This beam carries one motor of a four-rotor camera aircraft. Datum: the aircraft's centre, x sideways, y aft.
- Motor axis at (136, 111). The motor's foot is 28 mm across, with four M3 threads on a 19 mm circle. Its shaft end and a 7 mm clip stand 2.2 mm out of the foot, and it draws air from below.
- The root lies in a 6 mm gap between two plates that reach 55 mm from the centre. M3 screws cross the gap at (37, 30) and (23, 45). A 5.7 mm screw head hangs in it at (15.25, 15.25).
- The other three arms mirror this one about x = 0 and y = 0, and their roots share the gap.
- Three leads run along the top to the motor; they may chafe.
- Loads at the motor: 21 N up in flight, 57 N in a flat landing, knocks of 150 N.
- Outdoor use; 2,400 a year for all four places.

Four places in two hands suggest one flat piece that can be turned over, so nothing is pocketed or countersunk. It is routed from 6 mm phenolic laminate, which fills the gap and insulates chafed leads.

The beam is 15 mm wide. Its weakest section is 107 mm from the motor: 21 x 107 / 90 = 25 MPa in flight and 68 MPa in a flat landing. A 150 N knock gives 178 MPa, more than the 130 or so that the laminate bears briefly, so the arm breaks there. That target is missed; glass-epoxy laminate of the same shape would answer it, as it bears about 340 MPa and insulates too. Carbon laminate is strong enough, but conducts, and could short chafed leads.

The root widens to take both screws, passes round the hanging screw head, and ends in a tongue 0.05 mm short of each middle line. Four tongues butt and hold each other's angle. At the motor the arm is 32 mm wide, with a 9 mm hole for the clip and two 7 x 4.2 mm air slots. A window lightens the tip.

The model, in FreeCAD:

```python
"""Arm. Origin on the motor's axis, in the arm's underside; x points outward along the arm, away from the aircraft's centre."""

import math
import FreeCAD as App
import Part
from FreeCAD import Vector

MOTOR_X, MOTOR_Y = 136, 111
ARM_ANGLE = math.degrees(math.atan2(MOTOR_Y, MOTOR_X))
REACH = math.hypot(MOTOR_X, MOTOR_Y)
ARM_T = 6
POST_X = 23
MID_POST_Y = 45
NUT_X, NUT_Y = 37, 30
M3_FIT = 3.1
ARM_W, MOTOR_CIRCLE = 15, 19  # the 19 mm motor pattern: four M3 on a circle of that diameter
FOOT_PATTERN = MOTOR_CIRCLE / math.sqrt(2)
BUTT = 0.05  # each root ends in a tongue that butts on both its neighbours, so far from the frame's two middle lines
ARM_ROOT = [(12, BUTT, 3), (BUTT, BUTT, 1), (BUTT, 5, 1), (19, 12.5, 5), (26, 21, 8), (26, 32, 8), (15.5, 43, 4), (21, 52, 4)]  # in the frame, for the rear left arm
ARM_TIP = [(10, 16, 2), (32, 5.5, 2)]  # from the motor's axis, outward and across
ARM_PAD = [(-42, ARM_W / 2, 40), (-14, 16, 14), *ARM_TIP]
ARM_ELBOW = 62


def outline(corners):
    """A face from corners (x, y, radius)."""
    points, bends = [Vector(x, y, 0) for x, y, r in corners], []
    for k, (x, y, r) in enumerate(corners):
        p = points[k]
        a, b = (points[k - 1] - p).normalize(), (points[(k + 1) % len(points)] - p).normalize()
        half = a.getAngle(b) / 2
        middle = p + (a + b).normalize() * (r / math.sin(half) - r)
        bends.append((p + a * (r / math.tan(half)), middle, p + b * (r / math.tan(half))))
    edges = []
    for before, (start, middle, end) in zip([bends[-1], *bends], bends):
        edges.append(Part.LineSegment(before[2], start).toShape())
        edges.append(Part.Arc(start, middle, end).toShape())
    return Part.Face(Part.Wire(edges))


def both_edges(half):
    return [*half, *[(x, -y, r) for x, y, r in reversed(half)]]


def square(pitch):
    return [(x, y) for x in (pitch / 2, -pitch / 2) for y in (-pitch / 2, pitch / 2)]


def turned(x, y, angle):
    c, s = math.cos(math.radians(angle)), math.sin(math.radians(angle))
    return x * c - y * s, x * s + y * c


def on_arm(x, y, *rest):
    """A point of the frame, seen from the rear left motor along its arm."""
    return (*turned(x - MOTOR_X, y - MOTOR_Y, -ARM_ANGLE), *rest)


def slot(y, length, width):
    """A face along x, round at both ends, centred on x = 0."""
    r, x = width / 2, (length - width) / 2
    return Part.Face(Part.Wire([
        Part.LineSegment(Vector(-x, y - r, 0), Vector(x, y - r, 0)).toShape(),
        Part.Arc(Vector(x, y - r, 0), Vector(x + r, y, 0), Vector(x, y + r, 0)).toShape(),
        Part.LineSegment(Vector(x, y + r, 0), Vector(-x, y + r, 0)).toShape(),
        Part.Arc(Vector(-x, y + r, 0), Vector(-x - r, y, 0), Vector(-x, y - r, 0)).toShape(),
    ]))


up = Vector(0, 0, ARM_T)
arm = outline([*[on_arm(*c) for c in ARM_ROOT], (ARM_ELBOW - REACH, ARM_W / 2, 12), *both_edges(ARM_PAD)]).extrude(up)
for x, y in [on_arm(NUT_X, NUT_Y), on_arm(POST_X, MID_POST_Y), *square(FOOT_PATTERN)]:
    arm = arm.cut(Part.makeCylinder(M3_FIT / 2, ARM_T, Vector(x, y, 0)))
arm = arm.cut(Part.makeCylinder(4.5, ARM_T))  # room for the shaft's clip
for y in (10.4, -10.4):
    arm = arm.cut(slot(y, 7, 4.2).extrude(up))  # air for the motor
arm = arm.cut(outline(both_edges([(16, 9, 2.5), (28.5, 3.2, 2.5)])).extrude(up))

result = arm
Part.show(result)
```
